- Links an actuator's ram to the lever that closes two fingers in a powered orthosis.
- Datum: centre of the ram tube's mouth, X forward along the tube, Y toward the palm.
- Tube: 3.8 mm bore, with at least 20 mm of free depth.
- Lever end: a swivelling post with a 3.8 mm cross hole, centred at X 57.2, Y 8.7 in the starting position. A screw with a 118° cone point comes down on the part there, from the side away from the hand.
- With that screw backed off, the post must slide at least 32 mm further out along the part, so that the hand opens.
- Load: 48 N, pull and push. At the mouth its line lies 7 mm toward the palm.
- Rain and handling.
- 100 a year.

The post lies 8.7 mm off the tube's line, so a straight rod cannot reach it. One bend of 8.8°, with its corner 1 mm outside the mouth, points the rod at the post. The rest stays straight so that the post can slide.

At the bend the load gives 48 N × 7 mm = 0.34 N m. A 3.5 mm round section then sees 80 MPa. That is easy for stainless 304 and too much for a plastic rod. For its shape, drawn wire needs only cutting, bending and one rounded end.

The rear leg is 21 mm, 20 of it in the tube. Beyond the bend there are 93 mm: 57 to the post and 36 spare for the release. The free end sticks out beyond the post, near the fingers, where a square cut would leave a sharp edge. So it is rounded to a radius of 0.5 mm before the rod is coated.

Friction alone would be a poor hold on round wire, so a seat 0.75 mm deep is drilled for the cone point. The 60 µm white coat leaves the rod at 3.62 mm, still free in the 3.8 mm hole. Seat and rear leg stay bare.

CAD program (build123d, mm):

```python
"""Rod.

The origin is the bend's corner, 1 mm outside the tube's mouth. X runs forward along the tube, Y away from the palm (the brief's Y reversed), Z away from the hand.
"""

import math
from build123d import *

KNUCKLE = (85, 10.5)
LEVER, LEVER_ANGLE = 54, -75  # from the knuckle to the swivel
DRIVE_AT, DRIVE_ANGLE = (-42.6, 1.3), -13.5
AXIS_H = 12  # the ram's axis above the plate that carries the actuator
CUFF_T = 2
WASHER_T = 0.8
FRICTION_T = 0.8
END_PLAY = 0.2
ROD_D, ROD_L, ROD_CRANK, ROD_CRANK_R = 3.5, 93, 1, 7  # length beyond the crank, which lies just outside the tube's mouth
ROD_IN = 20
ROD_END_R = 0.5  # on the free end, which sticks out near the fingers
SEAT_DEEP = 0.75
CLAMP_CORE = 2.5
TUBE_MOUTH = 90.5
PLATE_T = 2.5
CUFF_Z = FRICTION_T
CUFF_TOP = CUFF_Z + CUFF_T
PLATE_Z = CUFF_TOP + WASHER_T + END_PLAY / 2
ROD_Z = PLATE_Z + PLATE_T + AXIS_H
DRIVE_ON_SIDE = Pos(*DRIVE_AT, PLATE_Z + PLATE_T) * Rot(0, 0, DRIVE_ANGLE)


def spot(place, *point):
    """A point of a placed piece, in the frame that it is placed in."""
    return (place * Pos(*point)).position


def polar(radius, angle):
    return radius * math.cos(math.radians(angle)), radius * math.sin(math.radians(angle))


SWIVEL_ON_CRANK = polar(LEVER, LEVER_ANGLE)
SWIVEL_AT = Vector(*KNUCKLE, ROD_Z) + Vector(SWIVEL_ON_CRANK)
ROD_CRANK_AT = spot(DRIVE_ON_SIDE, TUBE_MOUTH + ROD_CRANK, 0, AXIS_H)
ROD_ANGLE = math.degrees(math.atan2(SWIVEL_AT.Y - ROD_CRANK_AT.Y, SWIVEL_AT.X - ROD_CRANK_AT.X))
ROD_BEND = ROD_ANGLE - DRIVE_ANGLE
SEAT_AT = polar((SWIVEL_AT - ROD_CRANK_AT).length, ROD_BEND)

leg = ROD_IN + ROD_CRANK
with BuildPart() as rod:
    with BuildLine() as path:
        FilletPolyline((-leg, 0), (0, 0), polar(ROD_L, ROD_BEND), radius=ROD_CRANK_R)
    with BuildSketch(Plane.YZ.offset(-leg)):
        Circle(ROD_D / 2)
    sweep(path=path.line)
    fillet(rod.edges().group_by(Axis.X)[-1], ROD_END_R)
    with Locations((*SEAT_AT, ROD_D / 2)):
        Cone(0, CLAMP_CORE, 2 * SEAT_DEEP, mode=Mode.SUBTRACT)

result = rod.part
```
